- Closes the control box of an outdoor target track against rain and dust (IP54). It comes off without tools, for settings inside.
- Box outline: 370 × 214 mm with 30 mm corners. A flat lip runs all round, out to 18 mm beyond the outline.
- A sponge gasket on the lip, 6 to 14 mm beyond the outline and 6 mm thick, must close to 4 mm.
- Six spring catches: one on each short side, two on each long side, 180 mm apart. Their claws stand 22 mm out from the outline, hook over 6.2 mm above the lip, and give 0.3 mm.
- Each catch pulls roughly 100 N (an estimate).
- 200 a year.

Between the closed gasket at 4 mm and the sprung claws at 6.5 mm there is room for 2.5 mm of sheet, so that is the thickness. I deep-draw it in soft-forming 3003 aluminium and paint it. One drawn piece has no seams to leak.

The skirt fits over the lip with 1 mm of play all round. That makes the lid 413 × 257 mm outside, 21.5 mm beyond the box's outline and just inside the claws. The lid is 15 mm high, so its skirt reaches 8.5 mm below the lip's top. Rain drips off below the gasket, and the skirt stiffens the edge between catches.

The inside edge radius is 4 mm. The flat therefore runs out to 15 mm beyond the outline, past the gasket's outer edge at 14 mm. The plan corners are 51.5 mm outside, which draws easily at this depth. There are no holes, so nothing else needs sealing.

The model, in CadQuery:

```python
"""Control lid, in place on its box: z = 0 is the underside of the box's floor, and the lip's top is at z = 133.5."""

import cadquery as cq

LID_TOP = 140
BOX_T = 2.5
BOX_R = 30
LIP = 18
LID_H = 15
LID_R = 4
LID_PLAY = 1
CONTROL_BOX = (370, 214)


def lid_form(size, wall):
    grow = LIP + LID_PLAY + BOX_T - wall
    return (
        cq.Workplane("XY", origin=(0, 0, LID_TOP - LID_H))
        .box(size[0] + 2 * grow, size[1] + 2 * grow, LID_H - wall, centered=(True, True, False))
        .edges("|Z")
        .fillet(BOX_R + grow)
        .faces(">Z")
        .edges()
        .fillet(LID_R + BOX_T - wall)
    )


size = CONTROL_BOX

result = lid_form(size, 0).cut(lid_form(size, BOX_T))
```
